A chest's lid hangs on this member, which runs along the top of the back. Depths are from the outer face, heights from the lower edge, sideways places from the middle.

- Ends: 630 mm apart inside, with rebates 646 mm apart that take a lap 12 mm thick.
- Back panel below: its outer 12 mm laps up to height 12.
- Lid: its rim comes down to height 54 and needs the outer 12 mm free above that, except for 63 mm at each hinge. A lip up to height 60 should stand inside it against dust.
- Hinges at 0 and ±254: leaves 50 x 20 x 2 mm, underside at height 57.5, with 3 x 16 countersunk screws at 0 and ±17, 10 mm deep in the wall.
- Two dividers, 12 mm thick, at 19 and 202 to the left seen from outside, reach to 16 mm from the outer face.
- The lid weighs 3 kg and is opened daily. Yearly need: 200.

The hinge screws go straight down into the top edge, where plywood would split between its plies. So this is a planed strip of solid mahogany, 20 mm thick and 60 mm high, with the grain lengthwise. At that height it moves only about 0.4 mm a year against the ends.

The outer 12 mm is routed away above height 54, which leaves a lip 8 mm thick and 6 mm high. At each hinge a pad 51 mm long keeps the full 20 mm, so that the leaf has wood under its screws, which would miss the lip. The pads' inside corners have a 5 mm radius for the cutter. Recesses 2.5 mm deep set the leaves at their height, and 2.1 mm pilots go 14 mm down.

Below, the outer 12 x 12 mm is removed for the panel's lap. The ends are rebated to laps 12 mm thick and 8 mm long, and two housings 4 mm deep take the dividers.

The model, in FreeCAD:

```python
"""Back rail. Its shoulder leaves a full-width pad under each hinge."""

import FreeCAD as App
import Part
from FreeCAD import Vector

L = 670
H = 310
T = 20  # walls and lid rim
LAP = 12  # left standing outside each end rebate, cut away outside the lip
LIP = 6
FIT = 0.2
ROOM = 0.5  # where two pieces must not bear
CORNER_R = 5  # inside corners keep a radius for the router cutter
BOARD = 12  # dividers
BACK_H = 268
BACK_LAP = 12
DIVIDER_X = (19, 202)
DIVIDER_IN = 4
HOUSED = BOARD + FIT
WALL_L, INSIDE_L = L - 2 * LAP, L - 2 * T
BACK_RAIL_Z = BACK_H - BACK_LAP
HINGE_L = 50
LEAF_T = 2
LEAF_Z = 2.5
HINGE_HOLES = (-17, 0, 17)
LID_HINGES = (-254, 0, 254)
RECESS = HINGE_L + 2 * ROOM
FLAT_PILOT = 2.1
HINGE_SCREW = 16
BOTH = (-1, 1)


def block(x, length, y, width, z, height):
    """Box centred on x, rising from y and z."""
    return Part.makeBox(length, width, height, Vector(x - length / 2, y, z))


def hinge_recesses(body, hinges, floor, height):
    """Recesses in the upper edge, with their pilots."""
    recesses = [block(x, RECESS, 0, T, floor, height) for x in hinges]
    pilots = [
        Part.makeCylinder(
            FLAT_PILOT / 2,
            HINGE_SCREW - LEAF_T,
            Vector(x + dx, T / 2, floor),
            Vector(0, 0, -1),
        )
        for x in hinges
        for dx in HINGE_HOLES
    ]
    return body.cut(recesses).cut(pilots)


shoulder, top = H - BACK_RAIL_Z, H + LIP - BACK_RAIL_Z
rail = block(0, WALL_L, 0, T, 0, top)

pads = [block(x, RECESS, 0, LAP, shoulder, T) for x in LID_HINGES]
waste = block(0, L, 0, LAP, shoulder, T).cut(pads)
corners = [e for e in waste.Edges if abs(e.tangentAt(e.FirstParameter).y) > 0.99]
waste = waste.makeFillet(CORNER_R, corners)
rail = rail.cut(waste)

back_lap = block(0, L, 0, LAP, 0, BACK_LAP)
end_rebates = [
    block(s * WALL_L / 2, WALL_L - INSIDE_L, LAP, 2 * (T - LAP), 0, top) for s in BOTH
]
housings = [block(-x, HOUSED, T - DIVIDER_IN, 2 * DIVIDER_IN, 0, top) for x in DIVIDER_X]
rail = rail.cut(back_lap).cut(end_rebates).cut(housings)

result = hinge_recesses(rail, LID_HINGES, top - LEAF_Z, LEAF_Z).removeSplitter()
Part.show(result)
```
